There is an opening for optional sockets in a machine's painted side panel, 50 wide and 36 high. Most machines leave the factory without the option, and then the opening needs a lid that a fitter can take off from outside.

The panel is flat 2 mm steel there. It has two 4.5 mm holes with M4 nuts fixed behind them, on the opening's horizontal centreline, 35 mm either side of its middle. No other fitting is near. The lid keeps out fingers and dust and carries no load, but it is in plain view in a factory hall and people brush past it. We need 300 a year.

A flat plate on the outside is enough, laser-cut from 2 mm steel and powder coated, with no bends.

It measures 84 x 56. That laps the opening by 17 mm at the ends and 10 mm above and below, which keeps fingers and dust out without a seal. The ends need the larger lap because the screws sit there: the two 4.5 mm holes are 70 apart, and each has 7 mm from its centre to the edge, so the button heads lie wholly on the plate.

The corners have a radius of 3, so that nobody catches a sleeve on them. The laser leaves the edges sharp, and they stand 2 mm proud of the panel where a hand can brush them. Before coating, the blank is therefore tumbled or brushed on both sides until all its cut edges are broken 0.3 mm; the powder also covers them better then. The program notes this break but leaves it undrawn. Two M4 x 8 screws from outside hold it, and the fitter needs one key.

The part in FreeCAD (millimetres):

```python
"""Option plate."""

import FreeCAD as App
import Part
from FreeCAD import Vector

SIDES = (-1, 1)
CLEARANCE_D = {4: 4.5}
SHEET = 2


def make_option_plate():
    plate = Part.makeBox(84, 56, SHEET, Vector(-42, -28, 0))
    corners = [e for e in plate.Edges if e.BoundBox.ZLength > SHEET / 2]
    plate = plate.makeFillet(3, corners)  # tumbled or brushed before coating, until all cut edges are broken 0.3, which is left undrawn
    holes = [Part.makeCylinder(CLEARANCE_D[4] / 2, SHEET + 2, Vector(s * 70 / 2, 0, -1)) for s in SIDES]
    return plate.cut(holes)


result = make_option_plate()
Part.show(result)
```
